One end of a walking robot's middle link must turn on a knee motor, 90° each way from straight. This part reaches round the motor from the link. Measure from the knee's axis and the motor's mid-plane.

- Drive side: a 20 mm disc whose face lies 26 mm from the mid-plane, with four M3 threads on a 14 mm circle and a centre screw with a 5.6 mm head.
- Far side: a ball bearing, 8 mm in diameter, from 25.5 to 29.5 mm off the mid-plane. Its 9.5 mm flange takes the outer 0.9 mm, and the bearing goes in last, from outside.
- Link side: a flat plate 50 mm from the axis, held by four M3 screws at 36 mm (along the axis) by 12 mm.
- In the sweep, the motor's holder reaches 42 mm from the axis.
- The motor stalls at 3.9 N m.
- One a year, for a dry room.

A U of 2 mm aluminium 5052-H32, laser-cut and bent twice, wraps the motor in one piece. Its cheeks are 52 mm apart inside, so one lies on the disc. The other spans 26 to 28 mm, between the bearing's inner end and its flange at 28.6 mm, so the bearing can float sideways and needs no shim.

Both cheeks have an 8.03 mm seat, reamed in line after bending because the bends alone would not align them. On the drive side the same hole clears the centre screw's head.

The base's inside is 48 mm from the axis, 6 mm outside the holder's 42, which leaves room for 2.4 mm screw heads. Its four screw holes are 3.4 mm.

At stall each disc screw carries 3,900 / (4 x 7) = 139 N. The 25 mm wide drive cheek is weakest at a pair of 3.2 mm holes 33 mm out: 3,900 / 133 = 29 MPa, far below yield.

The part in FreeCAD (millimetres):

```python
"""Middle fork."""

from math import cos, radians, sin

import FreeCAD as App
import Part
from FreeCAD import Vector

M3_CLOSE = 3.2
M3_CLEAR = 3.4
SHEET, BEND_R, LEAD_IN = 2, 2, 0.3
HORN_CIRCLE = 14
BEARING_D = 8
SEAT_D = BEARING_D + 0.03
CHEEK, FORK_W, FORK_L = 26, 25, 50  # CHEEK: half the inside width, and the horn's face
MIDDLE_FORK_HOLES = [(33, -8.5), (33, 8.5)]
LINK_BOLTS = (36, 12)


def polar(r, angle):
    return r * cos(radians(angle)), r * sin(radians(angle))


def grid(a, b):
    return [(i * a / 2, j * b / 2) for i in (-1, 1) for j in (-1, 1)]


HORN_HOLES = [polar(HORN_CIRCLE / 2, a) for a in (0, 90, 180, 270)]


def horn_pattern(centre=BEARING_D):
    """The horn's four screw holes round a centre hole."""
    return [(0, 0, centre / 2)] + [(u, v, M3_CLOSE / 2) for u, v in HORN_HOLES]


def cheek_drills(holes):
    """Cylinders along Y through both cheeks, from (x, z, radius)."""
    reach = CHEEK + SHEET + 1
    return [Part.makeCylinder(r, 2 * reach, Vector(x, -reach, z), Vector(0, 1, 0)) for x, z, r in holes]


def base_drills(holes, length):
    """Cylinders along X through the base, from (y, z, radius)."""
    return [Part.makeCylinder(r, SHEET + 2, Vector(length - SHEET - 1, y, z), Vector(1, 0, 0)) for y, z, r in holes]


def round_bends(block, x, radius):
    """Round the two upright edges of a block at its +X end."""
    edges = [e for e in block.Edges
             if abs(e.CenterOfMass.x - x) < 0.001 and abs(e.CenterOfMass.z) < 0.001]
    return block.makeFillet(radius, edges)


def seat_edges(part):
    """The edges of a piece's bearing seats."""
    return [e for e in part.Edges
            if isinstance(e.Curve, Part.Circle) and abs(e.Curve.Radius - SEAT_D / 2) < 0.001]


def plain_fork(length):
    """Pivot on Y at the origin, base toward +X. Either cheek takes the horn or the idler bearing."""
    half_w = FORK_W / 2
    outside = CHEEK + SHEET

    # Side outline, round about the pivot
    a = Vector(0, -outside, -half_w)
    b = Vector(length, -outside, -half_w)
    c = Vector(length, -outside, half_w)
    d = Vector(0, -outside, half_w)
    outline = Part.Wire([
        Part.makeLine(a, b),
        Part.makeLine(b, c),
        Part.makeLine(c, d),
        Part.Arc(d, Vector(-half_w, -outside, 0), a).toShape(),
    ])
    outer = Part.Face(outline).extrude(Vector(0, 2 * outside, 0))
    outer = round_bends(outer, length, BEND_R + SHEET)

    # Space between the cheeks
    inner = Part.makeBox(length - SHEET + FORK_W, 2 * CHEEK, 2 * FORK_W, Vector(-FORK_W, -CHEEK, -FORK_W))
    inner = round_bends(inner, length - SHEET, BEND_R)

    fork = outer.cut(inner).cut(cheek_drills(horn_pattern(SEAT_D)))
    mouths = [e for e in seat_edges(fork) if abs(abs(e.Curve.Center.y) - outside) < 0.001]
    return fork.makeChamfer(LEAD_IN, mouths)


cheek_holes = [(x, z, M3_CLOSE / 2) for x, z in MIDDLE_FORK_HOLES]
link_holes = [(y, z, M3_CLEAR / 2) for y, z in grid(*LINK_BOLTS)]

fork = plain_fork(FORK_L)
fork = fork.cut(cheek_drills(cheek_holes))
fork = fork.cut(base_drills(horn_pattern() + link_holes, FORK_L))

result = fork
Part.show(result)
```
